- Covers the last 400 mm of a gear rack and the roller track beside it, on a robot's floor track in a dusty hall.
- Datum: x = 0 at the bed's end, running inward; y = 0 on the rack's screw row, outward positive; z = 0 on the rack's top.
- Fixing: M8 threads in the rack at x = 52 and 352, under 7 mm high sleeves. Rack screw heads in the same row are 6.4 mm high.
- Rack teeth end at y = -26. The pinion's turning hub runs at y = -38, but stops 1 m short of this end of the bed. Here the carriage's end wall passes at y = -43.
- An end stop's arm fills y = 18 to 65 as far as x = 175, up to z = 7, but up to z = 12.5 before x = 22; its bolt heads rise 16 mm above z = 7.
- Rollers run at y = 85 to 115, up to z = 67.
- The carriage's opening ends at y = 133 and z = 122; below z = 82 its leg starts at y = 121.
- Load: 500 N leaning on the outer edge. Yearly need: 200.

One folded sheet can cover both teeth and rollers if its foot lies over the rack and its top reaches out the other way. The foot runs from y = -30, which is 4 mm past the teeth and 13 mm short of the carriage's end wall. It lines up with the covers further in, where the pinion's hub passes 8 mm away. The upright stands at y = 68, and the top reaches y = 127 at z = 97, with 27 mm of air above the rollers.

The end stop's arm would foul the foot, so a slot 185 mm long is cut beside the upright. A 47 mm tongue remains inside the arm and still covers the teeth. The foot joins the upright over the other 215 mm. With 500 N on the edge it bends most beside the sleeves: 500 × 116 / 322 = 180 MPa if those 215 mm share the load. One sleeve takes most of it, so this is to be tested.

Holes of 13 mm at x = 50 and 350 take the M8 screws, whose threads sit 2 mm further in. The part is laser cut from 3 mm S355, folded twice and powder coated.

The part in CadQuery (millimetres):

```python
"""Rack cover right.

x = 0 is the bed's end. y = 0 is the upright's inner face, 68 mm outward of the rack's screw row; z = 0 is the foot's underside, 7 mm above the rack's top.
The constants for places across the bed and for heights count from the bed's middle and from the floor.
"""

import cadquery as cq

EDGE_BREAK = 0.5
FOOT_T = 15
BEAM_H = 200
DECK_Z = FOOT_T + BEAM_H  # top of beams, cross members and floor panels
SEAT_IN = 200
SEAT_T = 20
BED_STOCK = 5  # milled off the faces that carry and locate rails and rack, on the welded bed
SEAT_Z = DECK_Z + SEAT_T
RAIL_IN = 230
RACK_H = 40
SHOULDER_H = 23 - BED_STOCK
SHOULDER_Z = SEAT_Z + BED_STOCK + SHOULDER_H
RACK_Z = SHOULDER_Z + RACK_H
RACK_SCREW_Y = (SEAT_IN + RAIL_IN) / 2
COVER_T, COVER_R, SEAM = 3, 3, 1
COVER_Y, COVER_Z, COVER_TOP_W = 283, 395, 59  # inner face of the upright, top, width of the top
FLANGE_Y = 185  # inner edge of the flange over the rack
COVER_SLEEVE_L = 7
FLANGE_Z = RACK_Z + COVER_SLEEVE_L
END_COVER_L, END_SCREWS, ARM_GAP_L = 400, (50, 350), 185
COVER_HOLE_D = 13
ARM_IN = 233
GAP_H = COVER_R + COVER_T + 1

height, reach = COVER_Z - FLANGE_Z, COVER_Y - FLANGE_Y
gap_depth = COVER_Y - ARM_IN + 1
t, inner, outer = COVER_T, COVER_R, COVER_R + COVER_T

sheet = (
    cq.Workplane("YZ", origin=(SEAM / 2, 0, 0))
    .moveTo(-reach, 0)
    .lineTo(t - outer, 0)
    .tangentArcPoint((t, outer), relative=False)
    .lineTo(t, height - t - inner)
    .tangentArcPoint((t + inner, height - t), relative=False)
    .lineTo(COVER_TOP_W, height - t)
    .lineTo(COVER_TOP_W, height)
    .lineTo(outer, height)
    .tangentArcPoint((0, height - outer), relative=False)
    .lineTo(0, t + inner)
    .tangentArcPoint((-inner, t), relative=False)
    .lineTo(-reach, t)
    .close()
    .extrude(END_COVER_L - SEAM)
)

arm_gap = cq.Workplane("XY").box(ARM_GAP_L, gap_depth + t, GAP_H, centered=False).translate((0, -gap_depth, 0))
sheet = sheet.cut(arm_gap)


def is_open_edge(edge):
    """The long edges of the sheet's ends and of its free borders, without the short ones across the thickness."""
    center = edge.Center()
    at_end = any(abs(center.x - x) < 1e-3 for x in (SEAM / 2, END_COVER_L - SEAM / 2))
    at_border = any(abs(center.y - y) < 1e-3 for y in (-reach, -gap_depth, COVER_TOP_W))
    return (at_end or at_border) and abs(edge.Length() - t) > 1e-3


sheet = sheet.edges().filter(is_open_edge).chamfer(EDGE_BREAK)

screw_holes = (
    cq.Workplane("XY")
    .pushPoints([(x, RACK_SCREW_Y - COVER_Y) for x in END_SCREWS])
    .circle(COVER_HOLE_D / 2)
    .extrude(t)
)

result = sheet.cut(screw_holes)
```
